Where a hand's 0.5 mm braided tendon bends at an aluminium wall, it needs a smooth eye: the cord leaves straight on one side and at an angle on the other, by up to 16 degrees at 89 N or 26 degrees at 41 N, and slides up to 20 mm each time a finger closes. The seat is a 3 mm hole, 3 mm deep in the thinnest wall, and a circle of 4.8 mm diameter round the hole's centre may be covered on the angled side. The cord should bend no tighter than on the pulleys of 3 mm radius elsewhere on its way. Joints run dry; make 140 a year.

At 16 degrees the cord presses on the eye with 2 x 89 x sin 8 = 25 N while it slides, so the eye is bronze, which takes a smooth finish and wears better than the aluminium around it.

The mouth is a bell of 3 mm radius. It starts tangent to the 1 mm bore and is 2.2 mm deep, where its wall has turned by 47 degrees. A cord at 26 degrees therefore leaves it on the curve, never on an edge.

The shank is 3.02 mm in diameter for a press fit and 3 mm long, so it ends flush in the thinnest wall. A small taper starts it in the hole. A flange of 4.4 x 0.8 mm sets the depth and gives the bell room to open to 2.9 mm. The body is turned from bar, and a radius cutter forms the bell.

The part in FreeCAD (millimetres):

```python
"""Fairlead."""

import math

import FreeCAD as App
import Part
from FreeCAD import Vector

PRESS = 0.02
FAIRLEAD_D = 3
BELL_R = 3
BELL_L = 2.2
EYE_R = (FAIRLEAD_D + PRESS) / 2
FAIRLEAD = [(0.5, -3), (EYE_R - 0.2, -3), (EYE_R, -2.7), (EYE_R, 0), (2.2, 0), (2.2, 0.8), (0.5, 0.8)]


bore, top = FAIRLEAD[-1]


def bell_point(angle):
    """Point on the bell's arc, at an angle up from its throat."""
    return Vector(
        bore + BELL_R - BELL_R * math.cos(angle),
        0,
        top - BELL_L + BELL_R * math.sin(angle),
    )


bell_angle = math.asin(BELL_L / BELL_R)
throat = bell_point(0)
lip = bell_point(bell_angle)

outline = Part.makePolygon([throat] + [Vector(r, 0, z) for r, z in FAIRLEAD[:-1]] + [lip])
bell = Part.Arc(lip, bell_point(bell_angle / 2), throat).toShape()
half = Part.Face(Part.Wire(outline.Edges + [bell]))
piece = half.revolve(Vector(0, 0, 0), Vector(0, 0, 1), 360)

result = piece
Part.show(result)
```
